The skins of a drone's wing are 0.7 mm ASA, and they ripple under load unless they are held at close spacing. This piece supports both along a line 82 mm aft of the root's leading edge, from 160 mm out from the centreline to where the curving leading edge comes within 14 mm of it, at 1004 mm. Its neighbours' edges are at 58.5 mm in front, as far as 835 mm out, and 105 mm behind. The gap between the skins falls from about 27 mm inboard to 14 mm outboard. Three 2 mm plywood ribs cross it at 200, 490 and 805 mm, slotted from above to mid-depth. Two 2.5 mm hoses cross slantwise at 699 mm, 3 mm above the chord plane. At 4 g the skin is squeezed to about 3 MPa, and sun heats it. Eighty a year.

With support on this line the free skin is 22 mm wide in front, as far as the neighbour there reaches, and 21.5 mm behind. At 22 mm it buckles at about 3.6 × 2100 × (0.7/22)² = 7.7 MPa, against 3 MPa in flight. The rest is there for the stress that heat adds.

The strip only has to keep the skins from moving in or out, so rigid PET foam 3 mm thick is enough and adds little weight. A laser cuts the long curved outline from sheet.

It is cut to touch both skins, with no allowance for a glue gap, so that it supports them along its whole length. Slots 2.3 mm wide run from below to mid-depth where the ribs cross, and the two lock together. A rounded slot, 22 by 9 mm, lets the hoses through at their slant. The same piece serves both wings.

The part in build123d (millimetres):

```python
"""Stringer C. x runs outboard from its inner end, which lies 160 mm out from the centreline, and y runs up from the chord plane;
z = 0 is the middle of its thickness, on the line 82 mm aft of the root's leading edge."""

import math
from collections import namedtuple
from build123d import *

BOND = 0.15  # bond line round what is glued into a printed or laser-cut seat, or inside a formed skin
PLAY = 0.3  # round printed and laser-cut fits
THIN_PLY = 2
Panel = namedtuple("Panel", "lead trail rake upper lower root end tip wall")
WING = Panel(
    lead=[(0, 0), (250, 7), (500, 17), (750, 33), (900, 52), (1050, 76), (1200, 106), (1350, 144), (1430, 174), (1475, 208), (1497, 245), (1504, 268)],
    trail=277, rake=0, upper=(0.145, 0.8, 1.5), lower=(0.038, 0.3, 3.2),  # slope, share of the chord from which it is flat, fullness of the nose
    root=98, end=1400, tip=1504, wall=0.7)
EDGE = 0.7  # half the trailing edge's thickness
TIP_SPIGOT = 9
SPAR_Y = 108
SPAR_END = 1100
STRINGER_YS, STRINGER_T, STRINGER_FROM, STRINGER_SHORT = (32, 57, 82, 136, 161, 188), 3, 160, 14  # the last: how far behind the leading edge they end
STRINGER_BRIDGE, STRINGER_OVER_ARM, STRINGER_UNDER_LINK = (82, 13.7), (10, 15.8), (8, 6)  # cut-outs: length, height over the lower skin
OUTER_SPAR_Y = STRINGER_YS[4]  # it carries that stringer on in plywood, and laps the main spar by one bay
REAR_RIBS, NOSE_RIBS, OUTER_RIB = (300, 448, 760, 910), (200, 490, 805), SPAR_END + THIN_PLY / 2
WEB_HOLE = (22, 9)
PITOT_X = 695
STRINGER_HOLES = {STRINGER_YS[1]: (PITOT_X, 1), STRINGER_YS[2]: (PITOT_X + 4, 3), STRINGER_YS[3]: (620, 6)}  # for hoses and the aileron's lead
Surface = namedtuple("Surface", "panel start end chords lean travel drawn link lever horn notch")
FLAP = Surface(WING, 100, 759, (55, 55), lean=8, travel=(-5, 60), drawn=48, link=320, lever=7.6, horn=-22, notch=9.5)
AILERON = Surface(WING, 762, 1398.5, (55, 35), lean=28, travel=(-25, 15), drawn=0, link=116, lever=6.8, horn=-2, notch=8.6)
LINK = 60
SERVO_Z = 6.4
WING_ARM = 6.5
BAY_AT = (-13, -7.5)
BAY_FLANGE = (80, 56, 1.2)


def smooth(rows, t):
    """The values at t on smooth curves through the rows."""
    def slope(i, j):
        a, b, c = rows[max(i - 1, 0)], rows[i], rows[min(i + 1, len(rows) - 1)]
        if a is b or b is c:
            return (c[j] - a[j]) / (c[0] - a[0])
        h, g = b[0] - a[0], c[0] - b[0]
        return ((b[j] - a[j]) / h * g + (c[j] - b[j]) / g * h) / (h + g)

    k = min(max(sum(row[0] <= t for row in rows) - 1, 0), len(rows) - 2)
    a, b = rows[k], rows[k + 1]
    h = b[0] - a[0]
    u = (t - a[0]) / h
    return [(1 + 2 * u) * (1 - u) ** 2 * a[j] + u * (1 - u) ** 2 * h * slope(k, j)
            + u * u * (3 - 2 * u) * b[j] + u * u * (u - 1) * h * slope(k + 1, j) for j in range(1, len(a))]


def steps(a, b, count):
    return [a + (b - a) * k / count for k in range(count + 1)]


def curve(points, first=None, last=None):
    """A spline through the points at even parameters, with its end tangents if they are given."""
    tangents = None if first is None else [Vector(first), Vector(last)]
    return Edge.make_spline([Vector(p) for p in points], tangents, parameters=list(range(len(points))), scale=False)


def closed(*runs):
    """One outline from edges and single points, with straight lines across the gaps."""
    ends = [(run @ 0, run @ 1) if isinstance(run, Edge) else (Vector(run), Vector(run)) for run in runs]
    edges = []
    for run, (_, end), (start, _) in zip(runs, ends, ends[1:] + ends[:1]):
        edges += [run] * isinstance(run, Edge) + ([Edge.make_line(end, start)] if (end - start).length > 1e-6 else [])
    return Wire(edges)


def halved(too_low, low, high):
    """The value between low and high at which too_low turns false."""
    for _ in range(24):
        middle = (low + high) / 2
        low, high = (middle, high) if too_low(middle) else (low, middle)
    return middle


def chord_line(panel, x):
    lead = smooth(panel.lead, x)[0]
    return lead, panel.trail + panel.rake * x - lead


def skin_point(panel, x, u, side, inset=0):
    """(y, z) at the share u of the chord, on the upper (1) or lower (-1) side."""
    def on(x, root_u):
        lead, chord = chord_line(panel, x)
        slope, flat, power = panel.upper if side > 0 else panel.lower
        u = root_u ** 2
        return Vector(lead + u * chord, (slope * chord * (1 - u) + EDGE) * math.sqrt(1 - max(1 - u / flat, 0) ** power))

    t = math.sqrt(u)
    along = (on(x, t + 0.002) - on(x, t - 0.002)).normalized() if u else Vector(0, 1)
    out = Vector(-along.Y, along.X)
    flare = (on(x + 0.5, t) - on(x - 0.5, t)).dot(out)
    p = on(x, t) - out * inset * math.hypot(1, flare)
    return Vector(p.X, side * p.Y)


def skin_z(panel, x, y, side, inset):
    lead, chord = chord_line(panel, x)
    u = (y - lead) / chord
    for _ in range(3):
        u += (y - skin_point(panel, x, u, side, inset).X) / chord
    return skin_point(panel, x, u, side, inset).Y


def mid_z(panel, x, y):
    return sum(skin_z(panel, x, y, side, 0) for side in (1, -1)) / 2


def spot(place, *point):
    return (place * Pos(*point)).position


def flat_point(panel, x, ahead):
    """On the flat side of a panel, ahead of its trailing edge."""
    return Vector(x, panel.trail + panel.rake * x - ahead, -panel.lower[0] * ahead - EDGE)


def hinge_at(s):
    start, end, slope = flat_point(s.panel, s.start, s.chords[0]), flat_point(s.panel, s.end, s.chords[1]), s.panel.lower[0]
    return Location(Plane(start, x_dir=end - start, z_dir=(slope * s.panel.rake, -slope, 1)))


def horn_pin(s, angle):
    return spot(Rot(-angle - s.horn, 0, 0), s.link, 0, s.lever)


def bay_at(s):
    """Under a wing servo's shaft, so that its arm stands square to the link at half travel."""
    pin = horn_pin(s, sum(s.travel) / 2)
    return hinge_at(s) * Pos(s.link, pin.Y - math.sqrt(LINK ** 2 + WING_ARM ** 2 - (pin.Z - SERVO_Z) ** 2), 0)


def stringer_line(y):
    """Until it nears the leading edge or the tip's spigot."""
    last = round(halved(lambda x: chord_line(WING, x)[0] < y - STRINGER_SHORT, WING.root, WING.end - TIP_SPIGOT - 1))
    return (STRINGER_FROM, y), (last, y)


OUTER_SPAR = ((REAR_RIBS[3] - THIN_PLY / 2, OUTER_SPAR_Y), stringer_line(OUTER_SPAR_Y)[1])
STRINGERS = {name: ((STRINGER_FROM, y), (OUTER_SPAR[0][0] - BOND, y)) if y == OUTER_SPAR_Y else stringer_line(y) for name, y in zip("ABCDEF", STRINGER_YS)}


def plate(face, thickness):
    """A flat piece, half to each side of its sketch."""
    with BuildPart() as part:
        extrude(face, thickness / 2, dir=(0, 0, 1), both=True)
    return part.part


def bond_inset(panel):
    return panel.wall + BOND


def spar_z(panel, x, y, thickness, side, deeper=0):
    """How far up (1) or down (-1) a plate that stands along the span reaches there."""
    return side * (min(side * skin_z(panel, x, y + dy, side, bond_inset(panel)) for dy in (-thickness / 2, thickness / 2)) - deeper)


def spar_edge(panel, line, thickness, side, deeper=0):
    """The top or bottom edge of a plate on that line, in the plate's own sketch."""
    a, b = Vector(line[0]), Vector(line[1])
    points = [(a + (b - a) * t, (b - a).length * t) for t in steps(0, 1, 24)]
    return curve([(run, spar_z(panel, p.X, p.Y, thickness, side, deeper)) for p, run in points])


def spar_face(panel, line, thickness, deeper=0):
    return Face(closed(spar_edge(panel, line, thickness, 1, deeper), spar_edge(panel, line, thickness, -1, deeper).reversed()))


def half_lapped(line, thickness, deeper=0):
    """A strip from skin to skin, slotted from below where it crosses a rib."""
    (first, y), (last, _) = line
    ribs = [x for x in (NOSE_RIBS if y < SPAR_Y else (*REAR_RIBS, OUTER_RIB)) if first < x < last]
    with BuildSketch() as strip:
        add(spar_face(WING, line, thickness, deeper))
        with Locations(*[(x - first, mid_z(WING, x, y)) for x in ribs]):
            Rectangle(THIN_PLY + PLAY, 30, align=(Align.CENTER, Align.MAX), mode=Mode.SUBTRACT)
    return strip.sketch


name = "C"

(first, y), _ = line = STRINGERS[name]
floor = flat_point(WING, first, WING.trail - y).Z
with BuildSketch() as strip:
    add(half_lapped(line, STRINGER_T, -BOND))
    for bay in (bay_at(FLAP), bay_at(AILERON)):
        frame, arm = spot(bay, *BAY_AT), bay.position
        for at, (length, height), reach in ((frame, STRINGER_BRIDGE, BAY_FLANGE[1] / 2), (arm, STRINGER_OVER_ARM, 2 * WING_ARM)):
            if abs(y - at.Y) < reach:
                with Locations((at.X - first, floor + height)):
                    Rectangle(length, 30, align=(Align.CENTER, Align.MAX), mode=Mode.SUBTRACT)
        if y > arm.Y:
            with Locations((spot(bay, 0, y - arm.Y).X - first, floor + STRINGER_UNDER_LINK[1])):
                Rectangle(STRINGER_UNDER_LINK[0], 30, align=(Align.CENTER, Align.MIN), mode=Mode.SUBTRACT)
    if y in STRINGER_HOLES:
        with Locations(Vector(STRINGER_HOLES[y]) - Vector(first, 0)):
            SlotOverall(*WEB_HOLE, mode=Mode.SUBTRACT)

result = plate(strip.sketch, STRINGER_T)
```
